A robot's tray post is a bare 22 mm steel tube with a 3 mm lead running up behind it, and this part hides its right half. The tube starts at z = 97 mm above the floor and leans 9.5° forward. It has a 2.3 mm hole from side to side at z = 230 and another at z = 400, for 2.9 mm tapping screws. At its foot the cover must hide an 80 mm round opening in the deck, whose top lies at z = 98, with a 56 mm square flange and its nuts inside; at the top it ends under the tray at z = 439. The left half meets it on the robot's middle plane with a tongue 2 mm high, lying 1.3 to 2.45 mm in from the skin. The lead's centre runs 14.5 mm behind the tube's. It holds nothing up but is grabbed and splashed; we need 2,000 a year.

The flared, leaning shape suits an ABS moulding with a 2.5 mm wall, split along the post so that the lead can be laid first and the halves closed round it.

Above the flare the pair is 32 mm wide but 40 mm deep. The extra depth is for the lead: its rear side lies 16 mm behind the tube's centre, and the cover's inside about 17.5 mm.

The foot spreads to more than 50 mm from the middle, well past the deck's opening. It stops 0.7 mm above the deck at the seam and, because its end is drafted by 1°, 1.6 mm above it at the side. That leaves room for the gate's mark underneath, and its thin edge is blunted.

A step 2.2 mm deep, open to the inside, takes the other half's tongue and keeps the seam flush. Two pads, at z = 230 and 400, reach in to the tube, so the 2.9 mm screws clamp against steel and do not pull the wall inward.

CAD program (build123d, mm):

```python
"""Right post cover, in its place on the robot: z = 0 is the floor and x = 0 the middle plane. The robot faces -y, its right is -x, and the tube's foot stands at y = -126."""

import functools
import math
from bisect import bisect
from itertools import accumulate
from build123d import *

WALL = 2.5
PLATE = 3
CLEAR_D = 3.4
WELL_BORE = 6.8
TONGUE_H = 2
TONGUE_OUT = 1.3
SEAM_PLAY = 0.1
LAND = 0.8
DECK_Z = 98
BRIDGE_TOP = 94
POST_Y = -126
POST_LEAN = 9.5
POST_TOP = 439
POST_D = 22
POST_ROWS = [(96, 57, 57), (102, 50, 51), (112, 39, 42), (128, 28, 32), (150, 20, 24), (178, 16.6, 20), (190, 16.2, 20), (230, 16, 20), (441, 16, 20)]  # height, half width, half depth
POST_SCREWS = (230, 400)
BOOT_Z = 140
POST_FOOT_Z = DECK_Z + 0.7  # room for the gate's vestige under the cover
X, Y, Z = Vector(1, 0, 0), Vector(0, 1, 0), Vector(0, 0, 1)
SIDES = (1, -1)
cache = functools.cache


def tan(angle):
    return math.tan(math.radians(angle))


def half_outline(s, a0, a1, high, n, crown=0.0, sunk=0.0, slope=tan(1.5)):
    """Half an outline across X at s: a0 to a1 wide, high above the parting and sunk below it. n: 2 an ellipse, 8 nearly square; crown arches its top."""
    middle, half, high, fine = (a0 + a1) / 2, (a1 - a0) / 2, high + sunk, []
    lean = min(slope * high, 0.6 * half)
    for k in range(401):
        u, v = math.cos(k * math.pi / 400), abs(math.sin(k * math.pi / 400))
        u, v = (c / (abs(u) ** n + v**n) ** (1 / n) for c in (u, v))
        fine.append(Vector(s, middle + (half - lean * v) * u, high * v * (1 - crown * u * u) - sunk))
    steps = [b - a for a, b in zip(fine, fine[1:])]
    run = [0, *accumulate(step.length + (half + high) / 600 * steps[max(k - 1, 0)].get_angle(steps[min(k + 1, 399)]) for k, step in enumerate(steps))]
    spots = [(bisect(run, at := run[-1] * k / 18) - 1, at) for k in range(1, 18)]
    points = [fine[0], *(fine[i] + steps[i] * ((at - run[i]) / (run[i + 1] - run[i])) for i, at in spots), fine[-1]]
    ways = [Vector(0, -lean, way * high).normalized() * (points[1] - points[0]).length for way in SIDES]
    return Edge.make_spline(points, ways, parameters=list(range(19)), scale=False)


def closed(edge):
    return Wire([edge, Edge.make_line(edge @ 1, edge @ 0)])


def even(rows, step):
    """Rows at even steps, on curves that pass through the given ones and never overshoot them."""
    steps = [math.hypot(b[0] - a[0], max(abs(v - u) for u, v in zip(a[1:4], b[1:4]))) for a, b in zip(rows, rows[1:])]
    rates = [[(v - u) / h for u, v in zip(a, b)] for a, b, h in zip(rows, rows[1:], steps)]
    slopes = [rates[0], *([2 * p * q / (p + q) if p * q > 0 else 0 for p, q in zip(a, b)] for a, b in zip(rates, rates[1:])), rates[-1]]
    out, count = [], max(round(sum(steps) / step), 5)
    for i in range(count):
        s, k = i * sum(steps) / (count - 1), 0
        while k < len(steps) - 1 and s > steps[k]:
            s, k = s - steps[k], k + 1
        t, h = s / steps[k], steps[k]
        out.append([(1 + 2 * t) * (1 - t) ** 2 * a + t * (1 - t) ** 2 * h * p + t * t * (3 - 2 * t) * b + t * t * (t - 1) * h * q for a, b, p, q in zip(rows[k], rows[k + 1], slopes[k], slopes[k + 1])])
    return out


def hull(rows, inset, at, step=10):
    """Half a smooth body along X of the plane at, through rows (s, a0, a1, high, n). With an inset it is the room inside, and runs past the ends and the parting."""
    rows, sections = even(rows, step), []
    for k, (s, a0, a1, high, n, *crown) in enumerate(rows):
        before, after = rows[max(k - 1, 0)], rows[min(k + 1, len(rows) - 1)]
        left, right, top = (math.hypot(1, (after[i] - before[i]) / (after[0] - before[0])) for i in (1, 2, 3))
        past = 0.4 * inset * ((k == len(rows) - 1) - (k == 0))
        sections.append(at * closed(half_outline(s + past, a0 + inset * left, a1 - inset * right, high - inset * top, n, sum(crown), 0.5 + 0.2 * abs(inset), tan(1.5) * min(max(left, right), 3))))
    return Solid.make_loft(sections)


def beyond(point, way, reach=1200):
    """All that lies past a point in one direction."""
    return Solid.make_box(2 * reach, 2 * reach, reach, Plane(Plane(point, z_dir=way).from_local_coords((-reach, -reach, 0)), x_dir=Plane(point, z_dir=way).x_dir, z_dir=way))


def rod(start, way, diameter, length, taper=0.0):
    """A round bar from a point; it narrows by the taper in degrees."""
    plane = Plane(start, z_dir=way)
    return Solid.make_cone(diameter / 2, diameter / 2 - length * tan(taper), length, plane) if taper else Solid.make_cylinder(diameter / 2, length, plane)


def between(*wires):
    return Solid.make_loft(list(wires), ruled=True)


def other_side(shape):
    return shape.mirror(Plane.YZ)


def well_bore(floor, way, length=90, grow=0.0):
    return rod(Vector(floor) + Vector(way) * (WALL - grow), way, WELL_BORE + 2 * grow, length, -0.8)


def clearance(at, way, diameter=CLEAR_D, length=4):
    return rod(Vector(at) - Vector(way) * length, way, diameter, 2 * length)


def blade(root, way, across, width, length, tip=1.3):
    """A drafted rib that stands on a line through root, and thickens along way."""
    plane = Plane(root, x_dir=across, z_dir=way)
    return between(plane * Wire.make_rect(width, tip), plane.offset(length) * Wire.make_rect(width + 2 * length * tan(1), tip + 2 * length * tan(0.5)))


def seam_faces(form, seam):
    return (form & seam * Face.make_rect(2000, 2000)).faces()


def rebate(form, seam, within, grow=0.0):
    """The room in this shell for the other half's tongue."""
    faces = [part for face in seam_faces(form(TONGUE_OUT - SEAM_PLAY - grow), seam) for part in (face & within).faces()]
    return [Solid.extrude(Pos(-seam.z_dir) * face, seam.z_dir * (1 + TONGUE_H + 2 * SEAM_PLAY + grow)) for face in faces]


def post_y(z):
    return POST_Y - (z - BRIDGE_TOP - PLATE) * tan(POST_LEAN)


@cache
def post_form(inset):
    """The left half of the post's cover."""
    rows = [(z, -post_y(z) - deep, -post_y(z) + deep, half, 2.1) for z, half, deep in POST_ROWS]
    return hull(rows, inset, Plane((0, 0, 0), x_dir=Z, z_dir=X), 8)


def post_screws():
    return [(POST_D / 2, post_y(z), z) for z in POST_SCREWS]


POST_SEAM, POST_TONGUE = (post_form, Plane((0, 0, 0), z_dir=-X)), (106, 434, 88)  # the tongue's ends, and the cover's inside diameter at the lower one


def post_lap(grow=0.0):
    """The half-lap lies within this cone, and so ends square to the flared foot."""
    (low, top, diameter), lead = POST_TONGUE, 10
    return rod((0, post_y(low), low - lead - 1.4 * grow), Z, diameter - 2 * lead, top - low + lead + 2.4 * grow, -45)


def post_rebate(grow=0.0):
    return rebate(*POST_SEAM, post_lap(0.2 + grow), grow)


def post_ends():
    return [beyond((0, 0, z), (tan(1), 0, up)) for z, up in ((POST_FOOT_Z, -1), (POST_TOP, 1))]


@cache
def post_half():
    with BuildPart() as cover:
        add(post_form(0))
        add(blade((-2, post_y(BOOT_Z), BOOT_Z), X, Y, 80, 40, 0.7).cut(post_form(0.3)), mode=Mode.SUBTRACT)  # the line round the flared foot
        add([beyond((0, 0, 0), -X), *post_ends()], mode=Mode.SUBTRACT)
        chamfer(cover.faces().sort_by(Axis.Z)[0].edges().sort_by(SortBy.LENGTH)[-1], LAND)
        add(post_form(WALL).cut(*[rod(at, X, 10, 10, -2) for at in post_screws()]), mode=Mode.SUBTRACT)
        add([well_bore(at, X, 10) for at in post_screws()], mode=Mode.SUBTRACT)
        add([clearance(at, X) for at in post_screws()], mode=Mode.SUBTRACT)
    return cover.part


with BuildPart() as cover:
    add(other_side(post_half()))
    add(post_rebate(), mode=Mode.SUBTRACT)

result = cover.part
```
